We need the front hub of a soft crawling robot for the intestine. It joins the air-driven middle to the nose and carries a gripping balloon. Take x forward from the middle's end face, angles from +y to +z, in mm.

- **Middle:** bore 6, four chambers on the diagonals between radii 3.7 and 5.4, corners R0.5, webs 1, at 60 kPa. Reach in 3 at most.
- **Balloon:** end bores 10.8 at x 2–4 and 14–16, 40 kPa, fed by a 1 mm line at 164°.
- **Film sleeve:** bore 12.6; its rear band rests over x 0–2, and slides 3 to 4 forward and back as the balloon fills and empties.
- **Nose cap:** spigot 8.8 from x 14.6 to a shoulder at 16, flat 3.9 below axis. Parts behind it reach back to x 12.3.
- **Passing through:** a 2.6 tube on the axis; 1 mm lines at 90° and 270°, radius 3.3; a 0.3 cord at 0°, radius 1.5, which pulls rearward with 5 N.

No liquid or air may reach the nose from behind. Sixty a year, in contact with tissue.

The nose must be sealed from behind and the cord must find a firm hold, so the hub is built round a solid bulkhead from x 4 to 9.5. Tube and through lines are glued over its full 5.5 mm, and the balloon's line over 3 mm, which also keeps their pull off the parts in front. The cord passes in a 0.4 mm notch, and its knot bears on the bulkhead's front. Glue must fill the notch too and soak the cord in it, or air and liquid creep along the cord to the nose.

Ahead of it a 9 mm room with a flat takes the nose cap one way round. The wall round it is thinnest under the balloon's air flute, at 0.5 mm.

Behind, a 6.1 mm spigot and four bungs, 0.1 mm oversize all round, plug the chambers and fix the angle. I don't trust their squeeze alone to keep them in, as 60 kPa on the chambers' 41 mm² pushes with 2.5 N: the middle is also bonded on and bound with thread. Ramps lead the lines outward from the central bore.

The balloon sits on 11 mm seats with beads. Its air leaves through a flute 6 mm long, which the empty balloon can't close. The flange is 12.4 mm, so the sleeve slides with 0.2 mm of play, and its chamfered front edge lets the band back on.

I print it in biocompatible resin on its axis: the ramps behind the bulkhead are undercut and can't be drilled, and upright the ducts drain.

The model, in CadQuery:

```python
"""Head hub. The tool channel and the lines are glued in its bulkhead, which takes their pull and seals the nose cap's room from behind. The head cord's knot bears on its front."""

import math
import cadquery as cq

BODY_D = 12.7  # mean outside diameter of the air-driven middle
BORE_D = 6
CHAMBER_IN_R, CHAMBER_OUT_R, CHAMBER_CORNER_R, WEB = 3.7, 5.4, 0.5, 1
SLEEVE_D = 12.7
SEAL_STRETCH = 0.1
GLUE_GAP, RUNNING_GAP, WIDE_GAP = 0.2, 0.2, 0.3  # on a diameter
LEAD_IN = 0.3
BARB = 0.4
HUB_LENGTH, HUB_BORE, BULKHEAD_X = 16, 4.9, 4
SPIGOT_D, SPIGOT_LENGTH = BORE_D + SEAL_STRETCH, 3
FLANGE_D, FLANGE_LENGTH = SLEEVE_D - WIDE_GAP, 2  # leaves 0.2 inside the sleeve's film and lap
SEAT_D, CUFF_LENGTH, WAIST_D = 11, 2, 10.8
BALLOON_SHOULDER = 0.6
FEED_X, FEED_SEAT, FLUTE_LENGTH, FLUTE_WIDTH, FLUTE_DEPTH = 8, 1, 6, 1.2, 0.4
TIP_ROOM_D, TIP_ROOM_X, KEY_HEIGHT = 9, 9.5, 0.5
LINE_D, LINE_BORE = 1, 0.7  # polyurethane tube
CORD_NOTCH = 0.4
SOCKET_D, DUCT_D = LINE_D + GLUE_GAP, LINE_BORE
CORD_ANGLE = 0
LEAD_ANGLE = 90
HEAD_FEED_ANGLE = 164
SPRAY_ANGLE = 270
THROUGH_LINES = (LEAD_ANGLE, SPRAY_ANGLE)
HEAD_CORD_R = 1.5
HUB_LINES_R = 3.3
RAMP_X = 3
CHANNEL_D = 2.6


def polar(r, angle):
    return r * math.cos(math.radians(angle)), r * math.sin(math.radians(angle))


def outline(*points):
    """Half of a round piece's section, as (x, diameter)."""
    return cq.Workplane("XY").polyline([(x, d / 2) for x, d in points]).close()


def chamber_section(over=0):
    return (
        cq.Sketch()
        .circle(CHAMBER_OUT_R + over)
        .circle(CHAMBER_IN_R - over, mode="s")
        .rect(BODY_D, WEB - 2 * over, mode="s")
        .rect(WEB - 2 * over, BODY_D, mode="s")
        .vertices()
        .fillet(CHAMBER_CORNER_R + over)
    )


def spool():
    """The hub's body, still without its room and ways: a flange, two cuff seats with a bead behind each, a spigot for the actuator's bore, and four bungs that clock it and shut its chambers."""
    guide, ramp = CHANNEL_D + RUNNING_GAP, (SEAT_D + BARB - WAIST_D) / 2
    seat = [(0, SEAT_D), (CUFF_LENGTH, SEAT_D), (CUFF_LENGTH + BALLOON_SHOULDER, SEAT_D + BARB), (CUFF_LENGTH + BALLOON_SHOULDER + ramp, WAIST_D)]
    bungs = (
        cq.Workplane("YZ")
        .placeSketch(chamber_section(SEAL_STRETCH))
        .extrude(-SPIGOT_LENGTH)
        .faces("<X")
        .edges()
        .chamfer(LEAD_IN)
    )
    body = outline(
        (BULKHEAD_X + LEAD_IN, guide), (BULKHEAD_X, guide + LEAD_IN), (BULKHEAD_X, HUB_BORE), (-SPIGOT_LENGTH, HUB_BORE),
        (-SPIGOT_LENGTH, SPIGOT_D - LEAD_IN), (2 * LEAD_IN - SPIGOT_LENGTH, SPIGOT_D), (0, SPIGOT_D),
        (0, FLANGE_D), (FLANGE_LENGTH - LEAD_IN, FLANGE_D), (FLANGE_LENGTH, FLANGE_D - 2 * LEAD_IN), *[(FLANGE_LENGTH + x, d) for x, d in seat],
        *[(HUB_LENGTH - x, d) for x, d in reversed(seat)], (HUB_LENGTH, guide),
    ).revolve(360, (0, 0, 0), (1, 0, 0))
    return body.union(bungs)


def line_way(angle, end, r=HUB_LINES_R, hole=SOCKET_D, room=SOCKET_D + GLUE_GAP):
    """A ramp that leads a line out of the bore, and the hole in which it is glued."""
    top = 2 * r + hole + GLUE_GAP
    ramp = outline((0, 0), (0, HUB_BORE - LEAD_IN), (RAMP_X, top), (BULKHEAD_X, top), (BULKHEAD_X, 0)).extrude(room / 2, both=True)
    socket = cq.Workplane("YZ", origin=(BULKHEAD_X, 0, 0)).center(r, 0).circle(hole / 2).extrude(end - BULKHEAD_X)
    return ramp.union(socket).rotate((0, 0, 0), (1, 0, 0), angle)


def cord_notch(angle):
    """The head cord's way beside the tool channel, too narrow for its knots."""
    return (
        cq.Workplane("YZ", origin=(BULKHEAD_X, 0, 0))
        .center(*polar(HEAD_CORD_R / 2, angle))
        .slot2D(HEAD_CORD_R + CORD_NOTCH, CORD_NOTCH, angle)
        .extrude(TIP_ROOM_X - BULKHEAD_X)
    )


def keyed_round(d, flat):
    """A circle with a flat underneath, which clocks a cap to the chambers."""
    return cq.Sketch().circle(d / 2).push([(0, flat - d)]).rect(d, d, mode="s")


def balloon_feed(angle):
    """From the shoulder on which a balloon's line stops, outward into a flute that the vented balloon can't shut."""
    floor = cq.Plane(origin=(FEED_X, WAIST_D / 2 - FLUTE_DEPTH, 0), xDir=(1, 0, 0), normal=(0, 1, 0))
    duct = cq.Workplane("YZ", origin=(FEED_X, 0, 0)).center(HUB_LINES_R, 0).circle(DUCT_D / 2).extrude(FEED_SEAT, both=True)
    riser = cq.Workplane(floor).circle(LINE_D / 2).extrude(HUB_LINES_R + FLUTE_DEPTH - WAIST_D / 2 - LINE_D / 2)
    flute = cq.Workplane(floor).center(FEED_SEAT, 0).slot2D(FLUTE_LENGTH, FLUTE_WIDTH).extrude(2 * FLUTE_DEPTH)
    return duct.union(riser).union(flute).rotate((0, 0, 0), (1, 0, 0), angle)


tip_room = (
    cq.Workplane("YZ", origin=(TIP_ROOM_X, 0, 0))
    .placeSketch(keyed_round(TIP_ROOM_D, KEY_HEIGHT))
    .extrude(HUB_LENGTH)
)

hub = (
    spool()
    .faces(">X")
    .edges(cq.selectors.RadiusNthSelector(-1))
    .chamfer(LEAD_IN)
    .cut(tip_room)
    .cut(cord_notch(CORD_ANGLE))
)
for angle in THROUGH_LINES:
    hub = hub.cut(line_way(angle, TIP_ROOM_X))
hub = hub.cut(line_way(HEAD_FEED_ANGLE, FEED_X - FEED_SEAT))
hub = hub.cut(balloon_feed(HEAD_FEED_ANGLE))

result = hub
```
